The pilot changes the battery of this quadcopter every few minutes. This part holds the battery on the deck, together with the plug for its lead.
- Datum: centre of the deck's upper face, nose towards -x, mm.
- Screws of 2 mm come up through the 2 mm deck at x = -10.1 and 13.2, on the centre line.
- The head of the flight board's rear screw, 3.5 in diameter and 1.2 high, stands on the deck at x = 18.03. Four more such heads stand in line with the battery, at x = 0, y = ±18.03 and ±29.
- The camera needs the space ahead of x = -20.
- On each side an antenna leans outwards at x = -4.9, in the way of a battery pushed straight in.
- The battery is 16 x 12.7 in section, weighs 36 g, and lies across the craft.
- It presses down with 1.1 N in a full climb and pushes 15 N forward in a head-on crash. It must go in and out by hand, without a strap.
- An XT30 plug, 5.2 x 10.2 in section, opens to the right. Its two 2.3 mm leads leave to the left.
- 200 a year.

With no strap, the grip must come from the part itself, so it is a closed hoop in TPU that stretches round the battery. The window is 16.3 x 13.2 mm. A shoe on the front wall stands 1.5 mm into the battery's section, and a rib in the roof 0.5 mm. I estimate that the battery slides at 14 N, 40 times its weight and still possible by hand. A climb only presses it on to the sill. A crash on the side as hard as the head-on one, 15 N, can shift it, so the pilot should check its place afterwards. In a head-on crash it bears on the front wall. The sill is 1.6 mm thick, which keeps the battery 0.4 mm above the screw heads beneath it.

The window's edges are chamfered to lead the battery in. Shoe and rib slope away from a middle crest, which helps the battery in and lets both mould halves release.

Behind the window a thicker block has a seat for the plug, with 0.3 mm of play, and a slot for its leads. Polyurethane resin, poured round the solder cups, fills the slot and spreads behind it. It keeps the plug in its seat when the battery's lead is pulled off. A pocket underneath clears the screw head. A foot reaches forward to the front screw. The hoop is moulded lying on its side. The pocket and the two screw holes lie across the mould's opening, so they need a loose core, which is drawn out of the hoop's underside after moulding.

The part in FreeCAD (millimetres):

```python
"""Battery hoop. The pack goes in crosswise, slanted 7 degrees to the rear until its tail is past the antenna. Its lead plugs into the rear block from the right."""

import math
import FreeCAD as App
import Part
from FreeCAD import Vector

HEAD_D, HEAD_H = 3.5, 1.2  # M2 button head
M2_PILOT = 1.6
STACK = 25.5  # standard screw square of the flight board, which sits turned by 45 degrees
STACK_R = STACK / math.sqrt(2)
CORNER_R = 1.5
PILOT_DEPTH = 4.6
HOOP_FRONT, HOOP_REAR, HOOP_H, HOOP_CROWN, HOOP_T, HOOP_R = -8.2, 20.4, 16.5, 0.5, 5, 3
PACK_W, PACK_H, PACK_X, PACK_SILL = 16, 12.7, 2.75, 1.6  # slim two-cell pack: width, height, middle along x, underside above the deck
SLOT_W, SLOT_H, SLOT_LEAD = 16.3, 13.2, 0.5
SLOT_FRONT, SLOT_Z = PACK_X + PACK_W / 2 - SLOT_W, PACK_SILL + SLOT_H / 2
SHOE_STRETCH, SHOE_L, SHOE_FROM, SHOE_TO, SHOE_BACK, CREST_W = 1.5, 9, 6.5, 12.5, 1, 1.5
ROOF_STRETCH, ROOF_FROM, ROOF_TO = 0.5, -2.5, 2
FOOT_FRONT, FOOT_H = -12.4, 5.4  # boss of the front screw
BLOCK_FRONT, BLOCK_Y = 12, -5
DIMPLE_X, DIMPLE_Z, DIMPLE_D = 15.7, 1.9, 1.8
HOOP_SCREWS_X = (-10.1, 13.2)
XT30_W = 5.2
XT30_H = 10.2
XT30_PITCH = 5
XT30_AT = (16.1, -1, 10.2)
SEAT_PLAY = 0.3


def rounded_box(width, height, radius, x, z, y_from, length):
    """A box along y, centred on (x, z), with its four long edges rounded."""
    box = Part.makeBox(width, length, height, Vector(x - width / 2, y_from, z - height / 2))
    return box.makeFillet(radius, [e for e in box.Edges if e.BoundBox.YLength > length / 2])


def prism(points, direction):
    """A polygon through points, extruded along direction."""
    return Part.Face(Part.makePolygon(points + points[:1])).extrude(direction)


def side_face(y):
    """The hoop's outline from the side, with its crowned top and rounded upper corners."""
    middle, half = (HOOP_FRONT + HOOP_REAR) / 2, (HOOP_REAR - HOOP_FRONT) / 2
    crown_r = (half ** 2 + HOOP_CROWN ** 2) / (2 * HOOP_CROWN)
    crown_z = HOOP_H + HOOP_CROWN - crown_r
    # angles from the vertical: end of the crown, middle of the corner
    lean = math.asin((half - HOOP_R) / (crown_r - HOOP_R))
    bend = (lean + math.pi / 2) / 2
    corner_z = crown_z + (crown_r - HOOP_R) * math.cos(lean)
    crown_dx, crown_end_z = crown_r * math.sin(lean), crown_z + crown_r * math.cos(lean)
    bend_dx, bend_z = half - HOOP_R + HOOP_R * math.sin(bend), corner_z + HOOP_R * math.cos(bend)

    front_low, rear_low = Vector(HOOP_FRONT, y, 0), Vector(HOOP_REAR, y, 0)
    front_high, rear_high = Vector(HOOP_FRONT, y, corner_z), Vector(HOOP_REAR, y, corner_z)
    crown_front, crown_rear = Vector(middle - crown_dx, y, crown_end_z), Vector(middle + crown_dx, y, crown_end_z)
    return Part.Face(Part.Wire([
        Part.LineSegment(front_low, rear_low).toShape(),
        Part.LineSegment(rear_low, rear_high).toShape(),
        Part.Arc(rear_high, Vector(middle + bend_dx, y, bend_z), crown_rear).toShape(),
        Part.Arc(crown_rear, Vector(middle, y, HOOP_H + HOOP_CROWN), crown_front).toShape(),
        Part.Arc(crown_front, Vector(middle - bend_dx, y, bend_z), front_high).toShape(),
        Part.LineSegment(front_high, front_low).toShape(),
    ]))


def plug_seat():
    """The room for the XT30 plug in the hoop's rear block"""
    plug_x, plug_y, plug_z = XT30_AT
    return rounded_box(XT30_W + SEAT_PLAY, XT30_H + SEAT_PLAY, 0.6, plug_x, plug_z, plug_y, HOOP_T)


def head_pocket():
    """The room for the head of the board's rear screw, under the hoop"""
    length, width = HEAD_D + 1.5, HEAD_D + 0.2
    return Part.makeBox(length, width, HEAD_H + 0.3, Vector(STACK_R + 0.5 - length / 2, -width / 2, 0))


plug_x, _, plug_z = XT30_AT
shoe_crest, roof, rib_crest = PACK_X - PACK_W / 2 + SHOE_STRETCH, PACK_SILL + SLOT_H, PACK_SILL + PACK_H - ROOF_STRETCH
seat, pocket = plug_seat(), head_pocket()

# hoop and rear block in one, the block being the part that stands out to the right
hoop = side_face(HOOP_T / 2).extrude(Vector(0, BLOCK_Y - HOOP_T / 2, 0))
hoop = hoop.cut(Part.makeBox(BLOCK_FRONT - HOOP_FRONT + 1, -HOOP_T / 2 - BLOCK_Y + 1, HOOP_H + HOOP_CROWN + 2,
                             Vector(HOOP_FRONT - 1, BLOCK_Y - 1, -1)))

foot = Part.makeBox(-FOOT_FRONT, HOOP_T, FOOT_H, Vector(FOOT_FRONT, -HOOP_T / 2, 0))
foot = foot.makeFillet(1, [e for e in foot.Edges
                           if abs(e.CenterOfMass.x - FOOT_FRONT) < 1e-4 and abs(e.CenterOfMass.z - FOOT_H) < 1e-4])
hoop = hoop.fuse(foot).removeSplitter()

# slot for the pack, with a lead-in on both sides
hoop = hoop.cut(rounded_box(SLOT_W, SLOT_H, CORNER_R, SLOT_FRONT + SLOT_W / 2, SLOT_Z, -HOOP_T, 2 * HOOP_T))
slot_edges = [e for e in hoop.Edges
              if abs(abs(e.CenterOfMass.y) - HOOP_T / 2) < 1e-4
              and abs(e.CenterOfMass.x - SLOT_FRONT - SLOT_W / 2) < SLOT_W / 2 + 0.01
              and abs(e.CenterOfMass.z - SLOT_Z) < SLOT_H / 2 + 0.01]
hoop = hoop.makeChamfer(SLOT_LEAD, slot_edges)

shoe = prism([Vector(x, y, SHOE_FROM) for x, y in (
    (SLOT_FRONT - SHOE_BACK, -SHOE_L / 2), (SLOT_FRONT, -SHOE_L / 2), (shoe_crest, -CREST_W / 2),
    (shoe_crest, CREST_W / 2), (SLOT_FRONT, SHOE_L / 2), (SLOT_FRONT - SHOE_BACK, SHOE_L / 2))],
    Vector(0, 0, SHOE_TO - SHOE_FROM))
rib = prism([Vector(ROOF_FROM, y, z) for y, z in (
    (CREST_W / 2, rib_crest), (HOOP_T / 2, roof), (HOOP_T / 2, roof + SLOT_LEAD),
    (-HOOP_T / 2, roof + SLOT_LEAD), (-HOOP_T / 2, roof), (-CREST_W / 2, rib_crest))],
    Vector(ROOF_TO - ROOF_FROM, 0, 0))
hoop = hoop.fuse(shoe).removeSplitter()
hoop = hoop.fuse(rib).removeSplitter()

hoop = hoop.makeChamfer(0.6, [e for e in hoop.Edges
                              if abs(e.CenterOfMass.y - BLOCK_Y) < 1e-4 and e.CenterOfMass.z > 1])
hoop = hoop.cut(seat)

# way for the leads
lead_r = (XT30_W - 1.2) / 2
low, high = plug_z - XT30_PITCH / 2, plug_z + XT30_PITCH / 2
low_left, low_right = Vector(plug_x - lead_r, 0, low), Vector(plug_x + lead_r, 0, low)
high_left, high_right = Vector(plug_x - lead_r, 0, high), Vector(plug_x + lead_r, 0, high)
leads = Part.Face(Part.Wire([
    Part.Arc(low_left, Vector(plug_x, 0, low - lead_r), low_right).toShape(),
    Part.LineSegment(low_right, high_right).toShape(),
    Part.Arc(high_right, Vector(plug_x, 0, high + lead_r), high_left).toShape(),
    Part.LineSegment(high_left, low_left).toShape(),
])).extrude(Vector(0, BLOCK_Y, 0))
hoop = hoop.cut(leads)

hoop = hoop.cut(Part.makeCylinder(DIMPLE_D / 2, 1.5, Vector(DIMPLE_X, BLOCK_Y, DIMPLE_Z), Vector(0, 1, 0)))
for x in HOOP_SCREWS_X:
    hoop = hoop.cut(Part.makeCylinder(M2_PILOT / 2, PILOT_DEPTH, Vector(x, 0, 0)))
hoop = hoop.cut(pocket)

result = hoop
Part.show(result)
```
